One side of a tracked robot's sealed hull; it carries that side's running gear. Coordinates are (x rearward, z above ground), in mm.

- Skin, 3 mm, folded to an outside radius of 7: (-511, 226), (-390, 110), (520, 245), (453, 328); square corner at (520, 110). The skin ends at (349, 371). Top edge: (-517, 305) to (348, 365).
- Final drive: (427, 191), 70 pilot, M10 screws on an 84 square.
- Arm stubs: (-224, 151), (-139, 183), (99, 211); 20 pilots, four M6 screws on a 52 circle.
- Damper anchors: (-244, 226), (-48, 249), (189, 251); four M6 screws, 22 along by 60 high. The middle anchor's screws come from inside, all other M6 from outside.
- Idler: M10 bolts at (-449, 261) and (-399, 237).
- Track pull on the drive: 3 kN, 90 outboard.
- Mud and hose water; 200 a year, left and right alike.

This is a flat plate with many accurately placed holes, so it is laser-cut from 6 mm S355 and welded to the skin. Its corners follow the skin's 7 mm bends.

The track pull puts 3 kN × 90 mm = 270 N m into the final drive's flange. Across the 84 mm square that is about 1.6 kN in each of two M10 screws, which pass through 11 mm holes. The pilot bores are 0.2 mm over size, 70.2 and 20.2, so that coated parts still enter.

Twenty M6 holes are tapped straight into the plate. Its 6 mm hold six turns of thread, and no loose nuts are needed inside the closed hull. The middle anchor's screws come from inside, so that pattern has 6.6 mm clearance holes. The outline is the same from both faces, so one part serves left and right. Its outer edges are broken by 0.3 mm for the coating and for hands.

The model, in FreeCAD:

```python
"""Hull side, drawn flat: x runs rearward, y is the height above ground and z the thickness."""

import math
import FreeCAD as App
import Part
from FreeCAD import Vector

SHEET, PLATE = 3, 6
BEND_R = 4
EDGE_BREAK = 0.3  # filed by hand on the outer panels that are too large to tumble
FLOOR_Z, GLACIS_X, NOSE_DEPTH, TAIL_KNEE = 110, -390, 90, (453, 328)
TAIL_X, TAIL_Z = 520, 245  # the upright rear face
DECK_Z, DECK_SLOPE = 352, 4  # height of the deck over x = 0; it rises toward the rear
DECK_FRONT, DECK_REAR = -519, 348  # measured along the deck
SPONGE_GAP = 2
FRAME_TOP = -SHEET - SPONGE_GAP
CARCASS = 16
TREAD = 16
ROAD_WHEEL_D = 130
WHEEL_Z = CARCASS + TREAD + ROAD_WHEEL_D / 2
IDLER = (-424, 295)
SPROCKET = (427, 191)
PIVOTS = [(-224, 151), (-139, 183), (99, 211)]
ARM_L = 175
ARM_EYE = (143, 24)
LEAD_EYE = (-188, 46)
STUB_PCD, STUB_PILOT = 52, 20
FOOT_HOLES = (22, 60)
ANCHOR_X, LUG_REACH = (-244, -48, 189), (-31, 42, 31)
DAMPER_L = (140, 115, 115)
SLIDE_BOLTS = [(-25, -34), (25, -58)]
REDUCER_BOLTS = 84
PILOT_D = 70
CLEAR = {6: 6.6, 10: 11}


def polar(r, angle, centre=(0, 0)):
    return centre[0] + r * math.cos(math.radians(angle)), centre[1] + r * math.sin(math.radians(angle))


def turned(point, angle, centre=(0, 0)):
    return polar(math.hypot(*point), math.degrees(math.atan2(point[1], point[0])) + angle, centre)


def grid(w, h, centre=(0, 0)):
    return [(centre[0] + i * w / 2, centre[1] + j * h / 2) for i in (-1, 1) for j in (-1, 1)]


def circle_of(pcd, count=4, start=45, centre=(0, 0)):
    return [polar(pcd / 2, start + k * 360 / count, centre) for k in range(count)]


def on_deck(along, above=0.0):
    return turned((along, above), DECK_SLOPE, (0, DECK_Z))


FRAME_UNDER = FRAME_TOP - PLATE
BELLY_LINE = [on_deck(DECK_FRONT, FRAME_UNDER), on_deck(DECK_FRONT, -NOSE_DEPTH), (GLACIS_X, FLOOR_Z)]
TAIL_LINE = [(TAIL_X, FLOOR_Z), (TAIL_X, TAIL_Z), TAIL_KNEE, on_deck(DECK_REAR + 1.3, FRAME_TOP)]
ARM_ANGLES = [0] + [-math.degrees(math.asin((z - WHEEL_Z) / ARM_L)) for _, z in PIVOTS[1:]]
EYES = [turned(eye, a, p) for eye, a, p in zip((LEAD_EYE, ARM_EYE, ARM_EYE), ARM_ANGLES, PIVOTS)]
PINS = [(x + reach, eye[1] + math.sqrt(length**2 - (x + reach - eye[0]) ** 2)) for x, reach, eye, length in zip(ANCHOR_X, LUG_REACH, EYES, DAMPER_L)]
ANCHORS = [(x, pin[1]) for x, pin in zip(ANCHOR_X, PINS)]


def outline(corners):
    """A face through corners (x, y) or (x, y, radius)."""
    edges, ends = [], []
    for before, corner, after in zip(corners[-1:] + corners[:-1], corners, corners[1:] + corners[:1]):
        tip = Vector(corner[0], corner[1], 0)
        if len(corner) == 2:
            ends.append((tip, tip))
            continue
        radius = corner[2]
        back = (Vector(before[0], before[1], 0) - tip).normalize()
        ahead = (Vector(after[0], after[1], 0) - tip).normalize()
        half = back.getAngle(ahead) / 2
        start = tip + back * (radius / math.tan(half))
        end = tip + ahead * (radius / math.tan(half))
        middle = tip + (back + ahead).normalize() * (radius / math.sin(half) - radius)
        edges.append(Part.Arc(start, middle, end).toShape())
        ends.append((start, end))
    for (_, start), (end, _) in zip(ends, ends[1:] + ends[:1]):
        edges.append(Part.makeLine(start, end))
    return Part.Face(Part.Wire(Part.sortEdges(edges)[0]))


def holes(d, places):
    """Cutters for holes right through the plate."""
    return [Part.makeCylinder(d / 2, PLATE + 2, Vector(x, y, -1)) for x, y in places]


outer = BEND_R + SHEET
part = outline([BELLY_LINE[0], (*BELLY_LINE[1], outer), (*BELLY_LINE[2], outer), TAIL_LINE[0], (*TAIL_LINE[1], outer), (*TAIL_KNEE, outer), TAIL_LINE[3], on_deck(DECK_REAR + 0.1, FRAME_UNDER)]).extrude(Vector(0, 0, PLATE))
part = part.makeChamfer(EDGE_BREAK, [e for e in part.Edges if e.BoundBox.ZLength < 0.001])

cutters = holes(PILOT_D + 0.2, [SPROCKET])
cutters += holes(CLEAR[10], grid(REDUCER_BOLTS, REDUCER_BOLTS, SPROCKET) + [turned(p, 0, IDLER) for p in SLIDE_BOLTS])
cutters += holes(STUB_PILOT + 0.2, PIVOTS)
cutters += holes(6, [p for pivot in PIVOTS for p in circle_of(STUB_PCD, start=0, centre=pivot)] + grid(*FOOT_HOLES, ANCHORS[0]) + grid(*FOOT_HOLES, ANCHORS[2]))
cutters += holes(CLEAR[6], grid(*FOOT_HOLES, ANCHORS[1]))

result = part.cut(cutters)
Part.show(result)
```
